- Job: drive a gripper's cam rod 11.2 mm each way on air of up to 0.6 MPa, and carry the magnet that outside switches sense.
- Datum: the rear cap's inner face, where the piston stops going back.
- Cylinder: 63 mm bore to 17.9, then narrowing to 62.6; floor at 24. A 26 mm boss in the middle ends at 18.5 and is the front stop.
- Air enters through the wall below 1.15 and between 22.25 and 23.75. It must be able to spread at both stops.
- Rod: 15.93 mm, its 12.5 mm spigot seating at 4.5 with the piston back. The spigot is 1.2 mm long and carries an O-ring 12 x 1.5, which seals on the same floor and keeps air from passing along the screw.
- M8 x 16 socket screw from behind, 13.5 kN preload on 53 mm² under the head. The cap has a pocket for the head, 15 mm across and 6.5 deep.
- Bought rings: two-way seal 63 x 56 x 2.4; split magnet 62 x 56 x 3.4.
- One per gripper, 1,500 a year.

The screw sets the material. Its 13.5 kN on 53 mm² presses 255 MPa, near the yield of 6061 but about half that of 7075-T6. The disc is turned from bar, with rim, grooves and pilot in one chucking so that they run true, and hard anodised.

A 28 mm cup in the front takes the boss. Its floor is 7.3 mm from the datum, and 18.5 - 7.3 gives the 11.2 mm stroke. With 12 mm of thickness the rim then stops 0.8 mm short of the cylinder floor, leaving a ring for air. At the rear, a 24 mm pad 1 mm high does the same.

The seal groove lies behind, from 2.3 mm, so the seal clears the rear air hole and never reaches the narrowing. The magnet sits in front, where the rim drops to 62 mm to enter the 62.6 mm part. The screw head is sunk 1.9 mm, which leaves 0.4 mm to the bottom of the cap's pocket.

The model, in CadQuery:

```python
"""Piston. A disc grooved for seal and magnet, with a pilot for the rod

The model's origin is the brief's datum, with the piston back and Z toward the rod.
Sizes that end in _Z are heights above the gripper's rear face, 11 mm behind that datum.
"""

import cadquery as cq

EDGE = 0.3  # broken edges and small lead-ins
LEAD = 0.5  # lead-ins of bores and shafts
PISTON_STROKE = 11.2  # sweeps 34.9 cm3 opening and 32.7 closing, beside the dead space
BORE_D = 63
RECESS_DEPTH = 2.5
RING_T = 2.5
CAP_Z, CAP_T = RECESS_DEPTH + RING_T, 6
PISTON_Z = CAP_Z + CAP_T
BOSS_D, BOSS_Z = 26, 29.5  # guides the rod and stops the piston
ROD_HOLE = 16
PISTON_D, PISTON_T = BORE_D - 0.2, 12
PAD_D, PAD_H = 24, 1  # rear stop, which keeps the port open
SEAL_GROOVE_D, SEAL_GROOVE_W, SEAL_AT = 56, 2.8, 2.3
MAGNET_D, MAGNET_BORE, MAGNET_W, MAGNET_AT = 62, 56, 3.5, 7
CUP_D, CUP_AT = BOSS_D + 2, BOSS_Z - PISTON_STROKE - PISTON_Z  # front stop
PILOT_AT = CUP_AT - 2.8  # the rod's end seats here
HEAD_BORE_D, HEAD_BORE_DEPTH, PISTON_HOLE = 14, 1.9, 8.4
BOLT_FILLET = 0.4  # chamfer that clears the radius under an ISO 4762 M8 head


def half_section(*points):
    """A closed outline of (radius, height) points, to revolve about Z."""
    return cq.Workplane("XZ").polyline(points).close()


rim, front, pilot = PISTON_D / 2, MAGNET_D / 2, ROD_HOLE / 2
seal_end, magnet_end = SEAL_AT + SEAL_GROOVE_W, MAGNET_AT + MAGNET_W
piston = half_section(
    (HEAD_BORE_D / 2 + EDGE, 0), (PAD_D / 2, 0), (PAD_D / 2 + PAD_H, PAD_H), (rim - LEAD, PAD_H), (rim, PAD_H + LEAD),
    (rim, SEAL_AT), (SEAL_GROOVE_D / 2, SEAL_AT), (SEAL_GROOVE_D / 2, seal_end), (rim, seal_end),
    (rim, MAGNET_AT - LEAD), (front, MAGNET_AT), (MAGNET_BORE / 2, MAGNET_AT), (MAGNET_BORE / 2, magnet_end),
    (front, magnet_end), (front, PISTON_T - LEAD), (front - LEAD, PISTON_T), (CUP_D / 2 + EDGE, PISTON_T),
    (CUP_D / 2, PISTON_T - EDGE), (CUP_D / 2, CUP_AT), (pilot + EDGE, CUP_AT), (pilot, CUP_AT - EDGE),
    (pilot, PILOT_AT), (PISTON_HOLE / 2, PILOT_AT), (PISTON_HOLE / 2, HEAD_BORE_DEPTH + BOLT_FILLET),
    (PISTON_HOLE / 2 + BOLT_FILLET, HEAD_BORE_DEPTH), (HEAD_BORE_D / 2, HEAD_BORE_DEPTH),
    (HEAD_BORE_D / 2, EDGE),
).revolve(360, (0, 0, 0), (0, 1, 0))

result = piston
```
